- 500 a year, one for each ceiling-hung robot arm.
- It ends the base axis's turn if control fails, just past the ±170° software limit.
- Datum: the base axis and the mounting face, z away from that face.
- It stands on the base, against a flat pad 109 mm from the axis and 92 wide, on a ledge at z 162. Two M8 threads lie at y ±30, z 178.
- The turning shoulder has a lug 16 wide, at radii 98 to 121, from z 204 upward. The shoulder's skirt has a radius of 107 and starts at z 204.
- The upper arm sweeps past: stay within 127 mm of the axis, 119 from z 195 to 213, screw heads excepted.
- It must take the drive's 170 Nm again and again without a set.
- A full-speed run brings 89 J. Damage to this piece is then allowed; damage to the base isn't.

The stop has to be stiff in normal use and give way once in a crash. Soft S355 does both: it bends before it breaks. A flat 8 mm plate needs only a laser cut.

A tongue 16 mm wide rises to z 212 and overlaps the lug by 8 mm. The drive's peak is 170 / 0.113 = 1.5 kN. At the tip, 29 mm above the root, that gives 1500 × 29 / (8 × 16² / 6) = 128 MPa, well below the 355 MPa yield.

In a crash the root yields at 355 × 8 × 16² / 4 = 182 Nm. Absorbing 89 J then takes 89 / 182 = 0.49 rad, or 28° at most, as the steel hardens. This is still to be tested. An 8 mm slot on each side gives the tongue room to bend, and its round bottom spares the root a sharp corner. The 88 mm wide foot rests on the ledge and holds both screws, so a bent plate is quickly changed.

CAD program (build123d, mm):

```python
"""Stop plate. It lies flat, with the base's y and z as its x and y. A slot on each side frees the tongue."""

from dataclasses import dataclass
from build123d import *

X = Vector(1, 0, 0)
PITCH = {2: 0.4, 3: 0.5, 4: 0.7, 5: 0.8, 6: 1, 8: 1.25, 10: 1.5, 12: 1}  # ISO 261 coarse; M12 is fine
CLEAR = {2: 2.4, 3: 3.4, 4: 4.5, 5: 5.5, 6: 6.6, 8: 9}  # ISO 273 medium


@dataclass(frozen=True, eq=False)
class Holes:
    """Like holes, drilled at spots against the way out. kind: plain, tapped or reamed. head: a counterbore's diameter and depth."""

    spots: list
    out: Vector
    d: float
    depth: float
    kind: str = "plain"
    through: bool = False
    head: tuple = None

    @property
    def drill(self):
        return round({"tapped": self.d - PITCH.get(self.d, 0) + 0.01, "reamed": self.d - 0.2}.get(self.kind, self.d), 1)

    @property
    def drilled(self):
        """How deep the drill cuts its full diameter."""
        return self.depth + (0.5 if self.through else {"tapped": 3 * PITCH.get(self.d, 0), "reamed": 1}.get(self.kind, 0))


STOP_X, STOP_T, STOP_W, STOP_Z = -109, 8, 88, (162, 191)  # its seat, thickness and width; the ledge that it stands on, and the top of its ears
TONGUE_W, TONGUE_Z, STOP_SCREWS = 16, (183, 212), (30, 178)  # the tongue's root and tip; y and z of the screws
STOP_THREADS = Holes([Vector(STOP_X, side * STOP_SCREWS[0], STOP_SCREWS[1]) for side in (-1, 1)], -X, 8, 14, "tapped")

with BuildPart() as part:
    with BuildSketch() as sketch:
        with Locations((0, STOP_Z[0])):
            for width, top in ((STOP_W, STOP_Z[1]), (TONGUE_W, TONGUE_Z[1])):
                Rectangle(width, top - STOP_Z[0], align=(Align.CENTER, Align.MIN))
        with Locations((0, STOP_Z[1])), GridLocations(TONGUE_W + STOP_T, 0, 2, 1):
            SlotCenterToCenter(2 * (STOP_Z[1] - TONGUE_Z[0]), STOP_T, 90, mode=Mode.SUBTRACT)
        fillet([v for v in sketch.vertices() if abs(v.Y - TONGUE_Z[0]) > STOP_T / 2 + 1], 1.5)
        with Locations(*[(p.Y, p.Z) for p in STOP_THREADS.spots]):
            Circle(CLEAR[8] / 2, mode=Mode.SUBTRACT)
    extrude(amount=STOP_T)

result = part.part
```
